Customers feed cables and hoses, up to a 20 mm bundle, up through the middle of our rotary table. Design the fixed guide between the floor of the box and the turning shaft.

Heights are from the outer underside, on the table's axis. The floor is 2 mm steel with a 31.4 mm hole, and three countersunk M4 x 12 screws come up through it on a 44 mm circle. The heads stand 0.5 mm out of the sheet's inner side. The floor's edge is 34 mm from the axis. The shaft's lower end is at 55, with a 25 mm bore and 40 mm outside, turning at up to 100 rpm; keep at least 1 mm from it. Cables may twist half a turn each way and rub on the guide. Expect a push of 50 N while they are threaded. It's dry in there, and we need 300 a year.

Cables will rub here, so the tube is acetal: smooth, tough and easy to turn from rod. A mould would hardly pay at 300 a year.

The bore is 25 mm, the same as the shaft's, so the bundle meets no step, and both mouths have a 1.5 mm chamfer. The tube is 53 mm long and stops 2 mm below the shaft. Its 31 mm outside gives a 3 mm wall and drops into the floor's hole, with its lower end flush with the underside.

A 56 mm flange rests on the floor and takes the 50 N push through its three screws. It is 11 mm thick, because acetal needs long threads: each M4 screw has 10 mm in it and doesn't come out on top. About 4 mm of plastic is left outside each thread. The threads' mouths are chamfered by 0.8 mm for the screw heads.

CAD program (build123d, mm):

```python
"""Cable tube. Leads the user's cables from the bottom panel to the shaft, away from what turns."""

import math
from build123d import *

EDGE = 0.5  # chamfer of edges and lead-ins
SHEET = 2
SINK_MOUTH = 0.8  # chamfer at the threads' mouths, for the screw heads that stand out of the floor
BORE_D = 25
SHAFT_Z = 55
TUBE_D, TUBE_FLANGE_D, TUBE_FLANGE_T, TUBE_CIRCLE, TUBE_SCREWS, TUBE_MOUTH = 31, 56, 11, 44, 3, 1.5
TUBE_H = SHAFT_Z - 2
FLIP = Rot(180, 0, 0)


def polar(diameter, angle):
    return diameter / 2 * math.cos(math.radians(angle)), diameter / 2 * math.sin(math.radians(angle))


def ring_of(diameter, count, start=0):
    return [polar(diameter, start + k * 360 / count) for k in range(count)]


TUBE_SPOTS = ring_of(TUBE_CIRCLE, TUBE_SCREWS, 90)


def from_below(spots, z):
    return [Pos(x, y, z) * FLIP for x, y in spots]


def section(*points):
    """Half the section of a round piece, from (diameter, height) points."""
    with BuildSketch(Plane.XZ) as half:
        Polygon(*[(diameter / 2, z) for diameter, z in points], align=None)
    return half.sketch


def rims(part, *circles):
    """The circular edges about the axis, each given as (diameter, height)."""
    round_edges = part.edges().filter_by(GeomType.CIRCLE)
    return [edge for edge in round_edges for diameter, z in circles if abs(2 * edge.radius - diameter) < 1e-3 and abs(edge.arc_center.Z - z) < 1e-3]


flange_top = SHEET + TUBE_FLANGE_T
with BuildPart() as tube:
    revolve(section((BORE_D, 0), (TUBE_D, 0), (TUBE_D, SHEET), (TUBE_FLANGE_D, SHEET), (TUBE_FLANGE_D, flange_top), (TUBE_D, flange_top), (TUBE_D, TUBE_H), (BORE_D, TUBE_H)), Axis.Z)
    chamfer(rims(tube, (BORE_D, 0), (BORE_D, TUBE_H)), TUBE_MOUTH)
    chamfer(rims(tube, (TUBE_D, 0), (TUBE_D, TUBE_H), (TUBE_FLANGE_D, SHEET), (TUBE_FLANGE_D, flange_top)), EDGE)
    with Locations(*from_below(TUBE_SPOTS, SHEET)):
        CounterSinkHole(2, 2 + SINK_MOUTH, TUBE_FLANGE_T, 90)

result = tube.part
```
